On each side of a tracked carrier, a flat top ties the track frame to the body and carries the track tensioner. Measured outward from the track's mid-plane and along from the carrier's middle (sprocket end positive), the body wall is at -83 and the track's edge at 75. Two upright plates, 4.76 thick and centred at -50.6 and 50.6, run below it from -345 to 405. On top stand a tensioner guide 50.8 wide, from -345 to -162, and two top-roller brackets at 4, each 66 long, over the upright plates. The tensioner's two fork arms slide along the guide's sides, 0.6 mm from it and 0.5 mm above the top face. The guide passes on up to 5 kN of track pull. An M16 tension nut, 25 mm above the top face, travels between -100 and -30 and is turned with an open spanner. Mud is constant, and 600 are needed a year.

A flat plate does this job: it reaches the wall, caps both uprights and gives the guide a broad seat. The welds along the guide's sides must be dressed flush with them, since a fillet standing proud would block the fork arms. I cut it by laser from 4.76 mm S235, which welds readily to its neighbours. The same blank turned over serves the other side.

It spans the full width from the wall at -83 to the track's edge at 75. The outer corner at the idler end is tapered over 45 mm. Toward the sprocket the plate stops at 315, except for a 27 mm strip that runs on to 420 along the outer upright, so that this plate's top edge is held to its end.

The nut's axis is only 25 mm above the surface, too low for a spanner's jaw to swing round a 24 mm hexagon. A 40 x 66 window centred at -70 lets the jaw dip below the face. Two slots 11 mm wide lie just inside the outer upright.

The model, in CadQuery:

```python
"""Shelf. The track frame's top, cut back before the sprocket; turned over for the left side."""

import cadquery as cq

PLATE = 4.76
TRACK_X = 313
TRACK_W = 150
FRAME_W = 106
FRAME_NEAR = -345
SHELF_TAPER, SHELF_FAR, STRIP_FAR, STRIP_W = 45, 315, 420, 27
SHELF_SLOTS, SHELF_SLOT_X, SHELF_SLOT_W = [(-248, 64), (-132, 56)], 41, 11  # middle, length
JAW_WINDOW, JAW_WINDOW_Y = (40, 66), -70  # room for the spanner's jaw under the tension nut
BODY_X = 230

inner, outer = BODY_X - TRACK_X, TRACK_W / 2
outline_points = [(inner, FRAME_NEAR), (FRAME_W / 2, FRAME_NEAR), (outer, FRAME_NEAR + SHELF_TAPER), (outer, STRIP_FAR),
                  (outer - STRIP_W, STRIP_FAR), (outer - STRIP_W, SHELF_FAR), (inner, SHELF_FAR)]
shelf = (
    cq.Workplane("XY")
    .polyline(outline_points)
    .close()
    .extrude(PLATE)
    .edges("|Z")
    .edges("not(<X or <Y)")
    .fillet(3)
)
for y, length in SHELF_SLOTS:
    slot = cq.Workplane("XY").center(SHELF_SLOT_X, y).slot2D(length, SHELF_SLOT_W, 90).extrude(PLATE)
    shelf = shelf.cut(slot)
window = cq.Workplane("XY").center(0, JAW_WINDOW_Y).rect(*JAW_WINDOW).extrude(PLATE).edges("|Z").fillet(8)
shelf = shelf.cut(window)

result = shelf
```
